Safety straps on a panel lifter hang from round holders that plug into the ends of a square beam. A crew member must be able to take a holder out in seconds, without tools, and put it back. Design what secures it.

- The beam is 60 mm wide with 5 mm walls. The holder is a tube of 48.3 mm outside diameter inside it.
- Both are drilled through with 10.5 mm holes, level and square to the beam.
- A spring clip of 2.5 mm wire is available to keep the piece from working out. Its straight leg goes through, and its bow snaps round a shank of 10 mm.
- A strap that has to carry the panel may load it with half of 350 kg, 1.7 kN, across its length.
- Gloved hands, rain and mud.
- 300 a year.

A headed pin with a clip needs no tools. It is turned from S355 bar, parted off and zinc plated against rain.

The shank is 10 mm, half a millimetre under the holes, so it goes in with dirt on it. The load cuts it at two places, between beam and holder on each side: 1,717 / (2 x 78.5) = 11 MPa. Handling and the clip set the diameter, not strength.

The head is 16 mm wide and 5 mm thick and can't pass the 10.5 mm hole.

The shank is 68 mm long. A 3.2 mm cross hole sits 61.7 mm from the head, so the clip's wire lies just outside the 60 mm beam and leaves the pin about 0.8 mm of play. Nearly 5 mm of pin remain beyond the hole. The tip has a 1 mm chamfer to find the holes and a small centre hole for turning.

The part in CadQuery (millimetres):

```python
"""Holder pin."""

from math import radians, tan
import cadquery as cq

BEAM = 60
HOLDER_PIN_D = 10
HOLDER_PIN_LENGTH, HOLDER_PIN_HEAD_D, HOLDER_PIN_HEAD, CENTRE_HOLE, CLIP_Y = 68, 16, 5, 3, BEAM / 2 + 1.7


def turn(profile):
    """Revolves a half section of (radius, z) about z."""
    return cq.Workplane("XZ").polyline(profile).close().revolve(360, (0, 0), (0, 1))


HOLDER_PIN_PROFILE = [(HOLDER_PIN_D / 2 - 1, -HOLDER_PIN_LENGTH), (HOLDER_PIN_D / 2, 1 - HOLDER_PIN_LENGTH), (HOLDER_PIN_D / 2, 0), (HOLDER_PIN_HEAD_D / 2, 0),
                      (HOLDER_PIN_HEAD_D / 2, HOLDER_PIN_HEAD - 1), (HOLDER_PIN_HEAD_D / 2 - 1, HOLDER_PIN_HEAD)]

part = turn([(0, CENTRE_HOLE / 2 / tan(radians(30)) - HOLDER_PIN_LENGTH), (CENTRE_HOLE / 2, -HOLDER_PIN_LENGTH), *HOLDER_PIN_PROFILE, (0, HOLDER_PIN_HEAD)])
clip_hole = cq.Workplane("XZ", origin=(0, 0, -BEAM / 2 - CLIP_Y)).circle(3.2 / 2).extrude(HOLDER_PIN_D / 2 + 1, both=True)

result = part.cut(clip_hole)
```
